Two 1.5 mm body plates of a folding quadcopter have to be held exactly 21 mm apart at eight places.

- Each place has a 3.2 mm hole in both plates, for M3 x 6 button screws with 5.7 mm heads, put in from outside.
- An upright sheet stands beside some of these places, its face 3.75 mm from the hole's centre.
- An arm at full thrust pushes its holder up with 36 N. Allow for one place taking all of that as a pull.
- Every gram counts, and the frame flies in damp air.
- 8,000 a year.

The upright sheet leaves 3.75 mm from the centre, so a 6 mm round fits with 0.75 mm to spare and still has 1.5 mm of wall round an M3 thread. In aluminium, 36 N over that 21 mm² ring is under 2 MPa, so strength decides nothing here. Weight and the thread do.

It is turned from bar and faced to 21 mm, because this length sets the plate gap. Each end is tapped 6 mm deep in a hole drilled 8.5 mm deep. The screw reaches 4.5 mm in, so it never bottoms, and there is no need to tap the whole length. Chamfers of 0.3 mm outside and a 0.2 mm lead-in at the thread keep burrs off the laminate. Anodising protects it from the damp and gives the red colour.

CAD program (CadQuery, mm):

```python
"""Spacer."""

import math
import cadquery as cq

GAP = 21  # clear height between the main plates
M3 = 3
M3_PITCH = 0.5
DRILL_POINT = 118
POST_D, POST_CHAMFER = 6, 0.3
SPACER_THREAD, SPACER_DRILL = 6, 8.5  # depths
COUNTERSINK = 0.2  # lead-in of the threads
outside = POST_D
edge = POST_CHAMFER
thread = M3
pitch = M3_PITCH

core = (thread - pitch) / 2
point = core / math.tan(math.radians(DRILL_POINT / 2))

hole = (
    cq.Workplane("XZ")
    .polyline([
        (0, 0), (thread / 2 + COUNTERSINK, 0), (thread / 2, COUNTERSINK), (thread / 2, SPACER_THREAD),
        (core, SPACER_THREAD), (core, SPACER_DRILL), (0, SPACER_DRILL + point),
    ])
    .close()
    .revolve(360, (0, 0), (0, 1))
)

result = (
    cq.Workplane("XY")
    .circle(outside / 2)
    .extrude(GAP)
    .edges("%CIRCLE")
    .chamfer(edge)
    .cut(hole)
    .cut(hole.mirror("XY", (0, 0, GAP / 2)))
)
```
